We need the front frame of a square vacuum chamber: the face that a glass door pane seals on.

Datum: chamber axis and the sealing face.

- Chamber: 305 mm square inside, 3 mm walls, welded to the rear of your part and cut to suit its thickness.
- Gasket: silicone, running round a 319 mm square with 12 mm corner radius. Its root is 5 mm deep and 8.4 mm wide at the sealing face. It must stay in when the door opens, yet pull out by hand.
- Glass: 350 x 357 mm, stopping short of the face. Under vacuum it presses the gasket with about 11 kN.
- Four mounting lugs are welded to the rear face, reaching in to 159 mm from the axis at either side.
- Front panel opening round you: 338 mm square.

It runs at up to about 210 °C in air, nitrogen and water vapour. Yearly need: 400.

A seal wants one flat face, and welding pulls a frame out of flat. So the rim is laser-cut from 304 plate with stock on its face, welded to the chamber, and only then faced and grooved in one milling set-up.

The groove is 8 mm wide, so it grips the 8.4 mm root lightly all round, and 5 mm deep to suit it. Its corners follow the gasket's 12 mm radius, which a cutter can run round without stopping.

At 11 mm thick, 6 mm of metal stays under the groove. The gasket load is 11 kN over 1.26 m, or 8.7 N/mm, acting 4 mm outside the chamber wall: about 6 MPa in that floor.

The outside is 334 mm square. That leaves a 3.5 mm land outside the groove, a ledge behind for the lugs, and 2 mm of air to the cooler front panel.

The part in FreeCAD (millimetres):

```python
"""Rim."""

import FreeCAD as App
import Part
from FreeCAD import Vector

HALF = 152.5
WALL = 3
RIM_T = 11
RIM_HALF = 167
GROOVE_HALF, GROOVE_R, GROOVE_W, GROOVE_DEEP = 159.5, 12, 8, 5


def rounded_block(half, radius, depth):
    """Square block with rounded upright edges, its top at z = 0."""
    block = Part.makeBox(2 * half, 2 * half, depth, Vector(-half, -half, -depth))
    upright = [e for e in block.Edges if e.BoundBox.ZLength > depth / 2]
    return block.makeFillet(radius, upright)


rim = rounded_block(RIM_HALF, 16, RIM_T).cut(rounded_block(HALF, WALL, RIM_T))

groove = rounded_block(GROOVE_HALF + GROOVE_W / 2, GROOVE_R + GROOVE_W / 2, GROOVE_DEEP).cut(
    rounded_block(GROOVE_HALF - GROOVE_W / 2, GROOVE_R - GROOVE_W / 2, GROOVE_DEEP)
)

result = rim.cut(groove)
Part.show(result)
```
